500,000 a year of this small compound gear go into a steering servo, between its fast and slow stages. On 4.8 V it spins at up to 900 rpm on a 1.4 mm steel shaft that itself turns only slowly. Grease is present; storage may be humid.

Measure Z in mm from the fixed hub on which it rests. The two mating gears share an axis 6.02 away:

- Input pinion: 11 teeth, module 0.2, tip diameter 2.8, Z -0.25 to 1.35. Reduce by about 4.45. The wheel under that pinion ends at Z -0.25.
- Driven wheel: 36 teeth, module 0.25, tip diameter 9.28, Z 1.35 to 3.15, to turn three times slower. It drops into mesh from above.

The next gear on the shaft starts at Z 3.5, and the housing wall is 5.17 from the axis. Torque at stall is 22 mN m.

A wheel of 49 teeth gives 4.45:1, and a 12-tooth pinion the next 3:1. At 9.98 mm across, the wheel clears the housing by about 0.18 mm.

The driven wheel starts at Z 1.35, so this gear's wheel can be 1.1 mm thick with 0.25 mm between them. The tooth force is 22 / 4.9 = 4.5 N, and the root stress about 4.5 / (1.1 × 0.2 × 0.4) = 51 MPa. Damp plain nylon bears about 45 and fails. Acetal bears about 65 and has no glass to wear the steel shaft at this speed, so the gear is moulded in acetal.

The pinion ends at Z 3.4, past the driven wheel and 0.1 mm short of the next gear. Its tooth tops are chamfered to let the driven wheel in. A bore of 1.43 mm leaves 0.6 mm of wall under its roots.

The gate's scar is sunk in a well in the underside, because another wheel passes 0.25 mm below.

The part in CadQuery (millimetres):

```python
"""Second gear."""

import math
import cadquery as cq

TOP_SEAM = 16


class Stage:
    def __init__(self, module, pinion, wheel, centres, shift, pinion_d, wheel_d):
        self.module = module
        self.pinion = pinion
        self.wheel = wheel
        self.centres = centres
        self.shift = shift
        self.pinion_d = pinion_d
        self.wheel_d = wheel_d


STAGES = [
    Stage(0.2, 8, 48, 5.6, 0.65, 2.19, 9.8),
    Stage(0.2, 11, 49, 6, 0.6, 2.8, 9.98),
    Stage(0.25, 12, 36, 6, 0.45, 3.62, 9.28),
    Stage(0.35, 8, 26, 6, 0.3, 3.71, 9.62),
]
PRESSURE_ANGLE = 20
THINNING, TIP_CLEARANCE = 0.03, 0.2  # in modules
PIN_PLAY = 0.03
PASSING = 0.2
LEAD_IN = 0.3
SPIGOT_H = 0.6
DECK = TOP_SEAM + SPIGOT_H
WHEEL_1_B = 0.8
WHEEL_2_B = 1.1
WHEEL_3_B = 1.8
WHEEL_GAP = 0.25
GEAR_1_Z = DECK + PASSING
GEAR_2_Z = GEAR_1_Z + WHEEL_1_B + WHEEL_GAP
GEAR_3_Z = GEAR_2_Z + WHEEL_2_B + WHEEL_GAP
GEAR_2_TOP = GEAR_3_Z + WHEEL_3_B + WHEEL_GAP
GEAR_2_H = GEAR_2_TOP - GEAR_2_Z
GATE_R = 2.3
WELL_D = 1.3
WELL_DEPTH = 0.25
SPINDLE_D = 1.4


def polar(r, degrees):
    return r * math.cos(math.radians(degrees)), r * math.sin(math.radians(degrees))


def involute(angle):
    return math.tan(angle) - angle


def half_tooth(teeth, shift, r):
    """Half the angle in degrees that an involute tooth takes at radius r, in modules."""
    alpha = math.radians(PRESSURE_ANGLE)
    at_r = math.acos(min(teeth / 2 * math.cos(alpha) / r, 1))
    return math.degrees((math.pi / 2 + 2 * shift * math.tan(alpha) - THINNING) / teeth + involute(alpha) - involute(at_r))


def wheel_shift(stage):
    """The shift with which the wheel meshes with its pinion at the stage's centres."""
    alpha, teeth = math.radians(PRESSURE_ANGLE), stage.pinion + stage.wheel
    working = math.acos(stage.module * teeth / 2 * math.cos(alpha) / stage.centres)
    return teeth * (involute(working) - involute(alpha)) / (2 * math.tan(alpha)) - stage.shift


def toothed(stage, pinion):
    """The outline of a stage's pinion or wheel, with fully rounded roots and a tooth on +X."""
    teeth, shift = (stage.pinion, stage.shift) if pinion else (stage.wheel, wheel_shift(stage))
    tips = (stage.pinion_d / 2 / stage.module, stage.wheel_d / 2 / stage.module)
    tip, mates_tip = tips if pinion else tips[::-1]
    root = stage.centres / stage.module - mates_tip - TIP_CLEARANCE
    pitch = 360 / teeth
    foot = root + 0.9 * root * math.radians(pitch / 2 - half_tooth(teeth, shift, root + 0.5))
    flank = [foot + (tip - foot) * k / 6 for k in range(7)]
    point = lambda r, a: polar(r * stage.module, a)
    outline = cq.Workplane("XY").moveTo(*point(foot, -half_tooth(teeth, shift, foot)))
    for k in range(teeth):
        rising = [point(r, k * pitch - half_tooth(teeth, shift, r)) for r in flank]
        falling = [point(r, k * pitch + half_tooth(teeth, shift, r)) for r in reversed(flank)]
        outline = (
            outline.spline(rising[1:], includeCurrent=True)
            .threePointArc(point(tip, k * pitch), falling[0])
            .spline(falling[1:], includeCurrent=True)
            .threePointArc(point(root, (k + 0.5) * pitch), point(foot, (k + 1) * pitch - half_tooth(teeth, shift, foot)))
        )
    return outline.close()


def pinion_of(stage, height):
    """A stage's pinion. Its wheel slides into mesh from above, so the teeth are chamfered there."""
    r = stage.pinion_d / 2
    lead_in = (
        cq.Workplane("XZ")
        .polyline([(r - LEAD_IN, height), (r + LEAD_IN, height - 2 * LEAD_IN), (r + LEAD_IN, height)])
        .close()
        .revolve(360, (0, 0, 0), (0, 1, 0))
    )
    return toothed(stage, pinion=True).extrude(height).cut(lead_in)


driven = STAGES[1]
driving = STAGES[2]
wheel_b = WHEEL_2_B
height = GEAR_2_H
bore = SPINDLE_D + PIN_PLAY

gear = (
    toothed(driven, pinion=False)
    .extrude(wheel_b)
    .union(pinion_of(driving, height))
    .cut(cq.Workplane("XY").circle(bore / 2).extrude(height))
)
gear = gear.edges(cq.selectors.BoxSelector((-bore, -bore, -0.1), (bore, bore, 0.1), boundingbox=True)).chamfer(LEAD_IN)

# The gate's scar is sunk in a well, clear of the wheel below
well = cq.Solid.makeCone(WELL_D / 2, WELL_D / 2 - WELL_DEPTH, WELL_DEPTH, pnt=cq.Vector(GATE_R, 0, 0))

result = gear.cut(cq.Workplane(obj=well))
```
